This plate closes the bottom of a phone gimbal's handle, whose three legs slide out and spread. Datum: handle axis, z up from the underside, y toward the handle's back.

- Shell bore: radius 14.8 up to a ledge at z 1.3, then 15.8. Bosses for 1.7 mm screws end at z 2.6, at (±8.6, -9.9) and (0, 13.1).
- Three feet, 11 wide with inner faces at radius 11, are pushed up into place at 30°, 150° and 270°.
- Spread, each 6 mm wide leg's tail pushes down with up to 40 N. Its underside is at z 5.4 at radius 9.4 and falls outward at 18°.
- Carry a closed, knurled 1/4-20 UNC insert, 8.08 in diameter over the knurl and 7 long, pressed in so that it can't turn, its mouth within 1 mm of the underside, against a photo screw's pull.
- Keep the front of a 14 x 12 tube (corners 4, centred on y 7, from z 8 up) from moving forward.
- 300,000 a year.

Leg tails and a photo screw both load this small plate, and it needs notches, posts and a socket in one piece. Zinc die casting gives all that without machining.

The rim, 15.7 in radius, lies on the shells' ledge, so the tails' push goes into the shells and not into the screws. Three blocks, 2.6 x 6 mm, are cut to the tails' slope so that they meet on a face.

The insert goes in from above against a 0.7 mm lip, and a tightened photo screw pulls it onto that lip. The notches are 11.4 wide, with 45° ramps that lead the feet home. Two posts up to z 11 stand against the tube's rounded front corners. The screw heads sink 1.5 mm, which leaves 1.1 mm of metal under them.

The model, in CadQuery:

```python
"""Base. Its rim lies on the shells' ledge, which takes the push of the spread legs' tails."""

import cadquery as cq
from math import atan2, cos, degrees, radians, sin, tan

DRAFT = 1
CLEAR = 1.9
HEAD_ROOM = 3.5
HEEL_R = 17.25
BORE_R = 15.8
TUBES = [(14, 12, 4), (11, 9, 2.5), (8, 6, 1)]  # hard-drawn; width, depth, corner
ROD_Y = 7
ROD_Z = 8
LEG_ANGLES, FOOT_W, FOOT_H = (270, 30, 150), 11, 6
LEG_W = 6
LEG_T = 3
LEG_R = 13.5
SPREAD = 72
FOOT_R = 11
BASE_T = 2.6
LEDGE_R = 14.8
LEDGE_H = 1.3
SOCKET_D = 8
SOCKET_L = 7
SOCKET_LIP = 0.7
BASE_SCREWS = [(-8.6, -9.9), (8.6, -9.9), (0, 13.1)]
PIVOT_OUT = FOOT_H - (LEG_T / 2 - (HEEL_R - LEG_R) * cos(radians(SPREAD))) / sin(radians(SPREAD))


def boss(at, d, h, taper=DRAFT):
    """A round boss or cored hole that narrows away from its root."""
    return cq.Workplane("XY", origin=at).circle(d / 2).extrude(h, taper=taper)


def block(at, w, l, h, r, taper=DRAFT):
    """The same with a rectangular plan and corners of radius r."""
    plan = cq.Sketch().rect(w, l).vertices().fillet(r)
    return cq.Workplane("XY", origin=at).placeSketch(plan).extrude(h, taper=taper)


def turn(body, angle):
    """Turn a body about the base's axis."""
    return body.rotate((0, 0, 0), (0, 0, 1), angle)


rim_r, ledge_r = BORE_R - 0.1, LEDGE_R - 0.1
base = (
    cq.Workplane("XZ")
    .polyline([
        (0, 0),
        (ledge_r - LEDGE_H * tan(radians(2)), 0),
        (ledge_r, LEDGE_H),
        (rim_r, LEDGE_H),
        (rim_r - (BASE_T - LEDGE_H) * tan(radians(2)), BASE_T),
        (0, BASE_T),
    ])
    .close()
    .revolve(360, (0, 0, 0), (0, 1, 0))
)

notch_x = FOOT_R + 4.8
notch = (
    cq.Workplane("XY", origin=(notch_x, 0, 0))
    .box(10, FOOT_W + 0.4, BASE_T, centered=(True, True, False))
    .edges("|Z")
    .fillet(0.5)
)
ramp = (  # leads the foot home
    cq.Workplane("XZ")
    .polyline([(notch_x - 5 - LEDGE_H, 0), (notch_x - 5, 0), (notch_x - 5, LEDGE_H)])
    .close()
    .extrude(FOOT_W / 2 + 0.2, both=True)
)
leg_plane = cq.Plane(
    origin=(LEG_R, 0, PIVOT_OUT),
    xDir=(sin(radians(SPREAD)), 0, -cos(radians(SPREAD))),
    normal=(cos(radians(SPREAD)), 0, sin(radians(SPREAD))),
)
spread_leg = cq.Workplane(leg_plane).workplane(offset=-LEG_T / 2).rect(20, 20).extrude(10)
# the spread leg's tail bears on this
rest = block((FOOT_R - 1.6, 0, BASE_T), 2.6, LEG_W, PIVOT_OUT, 0.4).cut(spread_leg)
for a in LEG_ANGLES:
    base = base.cut(turn(notch, a)).cut(turn(ramp, a)).union(turn(rest, a))

base = base.union(boss((0, 0, BASE_T), SOCKET_D + 3, SOCKET_LIP + SOCKET_L - BASE_T, taper=2))
for side in (-1, 1):  # these hold the rod's foot back
    base = base.union(
        block((side * 5.3, ROD_Y - TUBES[0][1] / 2 - 0.8, BASE_T), 2.4, 2.6, ROD_Z + 3 - BASE_T, 0.6)
    )
base = base.cut(boss((0, 0, 0), SOCKET_D - 1.2, SOCKET_LIP, taper=0))
base = base.cut(boss((0, 0, SOCKET_LIP), SOCKET_D, SOCKET_L, taper=-0.5))

for x, y in BASE_SCREWS:
    head = (
        cq.Workplane("XY")
        .moveTo(HEAD_ROOM / 2, 0)
        .slot2D(2 * HEAD_ROOM, HEAD_ROOM)
        .extrude(1.5, taper=2)
    )
    base = base.cut(turn(head, degrees(atan2(y, x))).translate((x, y, 0)))
    base = base.cut(boss((x, y, 0), CLEAR, BASE_T, taper=0))

result = base
```
